- Service hatch on the back of a robot's screen, above its column; the screen's plugs lie behind it. It also carries the top camera.
- Datum: the screen's centre, on the back of its housing; x across, y up, z rearward.
- Housing: top edge at y = 258. M4 threads at x = ±81, y = 191 and 234.
- Lower neighbour: a cover 180 mm wide and 19.05 mm thick, seam at y = 150.
- Camera bar: lies against the front (z = 0) from y = 258.3 to 276, with pilot holes for 2.9 × 13 mm screws at x = ±38 and ±82, y = 267.
- Camera drum between its cheeks: 54 mm diameter, 42 mm wide, axis at y = 290, z = −3.5; it turns, and its leads leave below.
- Microphone leads arrive at x = ±68.
- A push of 30 N on the camera; about 20 N already tips the robot.
- 100 a year.

The turning drum decides the upper edge. At y = 276 it reaches z = 19.6, deeper than the 19.05 mm plate, so the top 7 mm are cut right through over 43 mm of width. Below y = 269 it reaches only 13.5 mm, and a pocket 16 mm deep is enough. The pocket runs down into the room for the plugs, so the drum's leads have their way.

I rout the hatch from ABS plate. The room is 150 mm wide with 3 mm of back, and stops at y = 259. Above it a solid strip 17 mm high holds the camera bar's screws, sunk 12 mm from behind so that 13 mm screws reach the bar. Two ways, 8 mm wide and 6 mm deep, bring in the microphone leads.

Four M4 screws in the 15 mm side walls hold the hatch. A rearward push of 30 N on the camera's axis pries the hatch on its lower edge, and the upper pair takes at most 30 × 140/84 = 50 N.

The model, in build123d:

```python
"""Spine hatch. The spine above the column: it carries the top camera, and every plug of the head lies under it."""

from build123d import *

CUT = Mode.SUBTRACT
SIDES = (1, -1)
CLEAR = {2: 2.4, 3: 3.4, 4: 4.5, 5: 5.5, 6: 6.6, 8: 9.0}
cutter_r = 3.5


def both(points):
    """The points and their mirror images across the middle plane."""
    return [(s * x, y) for x, y in points for s in SIDES]


seam = 0.5
screen_z = 1194
head = (304, 516)
spine_w, spine_t, spine_y, spine_wall, spine_floor, spine_edge_r = 180, 19.05, (-251, 276), 15, 3, 3
head_screws = both([(81, y) for y in (-209, -64, 81, 191, 234)])
head_sink = 1
bar_sink = 12
hatch_y = 150
height = 1511
drum_r = 27
drum_half = 21
cheek_gap = 0.5
bar_screw_x = (38, 82)
mic_x = 60
tilt_z = height - drum_r
bar_bottom, bar_top = screen_z + head[1] / 2 + 0.3 - tilt_z, screen_z + spine_y[1] - tilt_z
bar_mid = (bar_bottom + bar_top) / 2
bar_screws = both([(x, tilt_z + bar_mid - screen_z) for x in bar_screw_x])


def panel(size, r, holes=(), d=0, at=(0, 0)):
    """A rectangle with round corners and holes."""
    with BuildSketch() as outline:
        with Locations(at):
            RectangleRounded(*size, r)
        if holes:
            with Locations(*holes):
                Circle(d / 2, mode=CUT)
    return outline.sketch


def between(width, y0, y1, r):
    return panel((width, y1 - y0), r, at=(0, (y0 + y1) / 2))


def dots(points, d, plane=Plane.XY):
    with BuildSketch(plane) as circles:
        with Locations(*points):
            Circle(d / 2)
    return circles.sketch


def level(z):
    return Plane.XY.offset(z)


hatch_screws = [p for p in head_screws if p[1] > hatch_y]


def hatch_sketches():
    """The hatch's outline, the same run on past the seam, its room, and ways for the drum and the microphone leads."""
    top, past = spine_y[1], hatch_y - 20
    return dict(outline=between(spine_w, hatch_y + seam / 2, top, 0.5), rim=between(spine_w, past, top, 4), room=between(spine_w - 2 * spine_wall, past, top - 17, 8),
                throat=between(2 * (drum_half + cheek_gap), top - 30, top + 10, cutter_r), notch=between(2 * (drum_half + cheek_gap), top - 7, top + 10, cutter_r),
                leads=[panel((8, 22), cutter_r, at=(x, top - 15)) for x in (mic_x + 8, -mic_x - 8)])


def spine_piece(shape, pockets, screws):
    with BuildPart() as spine:
        extrude(shape["rim"], amount=spine_t)
        fillet(spine.edges().group_by(Axis.Z)[-1], spine_edge_r)
        extrude(shape["outline"], amount=spine_t, mode=Mode.INTERSECT)
        for pocket, deep in ((shape["room"], spine_t - spine_floor), *pockets):
            extrude(pocket, amount=deep, mode=CUT)
        for points, d, sink_d, sink in screws:
            extrude(dots(points, d), amount=spine_t, mode=CUT)
            extrude(dots(points, sink_d, level(spine_t)), amount=-sink, mode=CUT)
    return spine.part


shape = hatch_sketches()

result = spine_piece(shape, [(shape["throat"], spine_t - spine_floor), (shape["notch"], spine_t), *[(way, 6) for way in shape["leads"]]],
                   [(hatch_screws, CLEAR[4], 8.5, head_sink), (bar_screws, CLEAR[3], 6.2, bar_sink)])
```
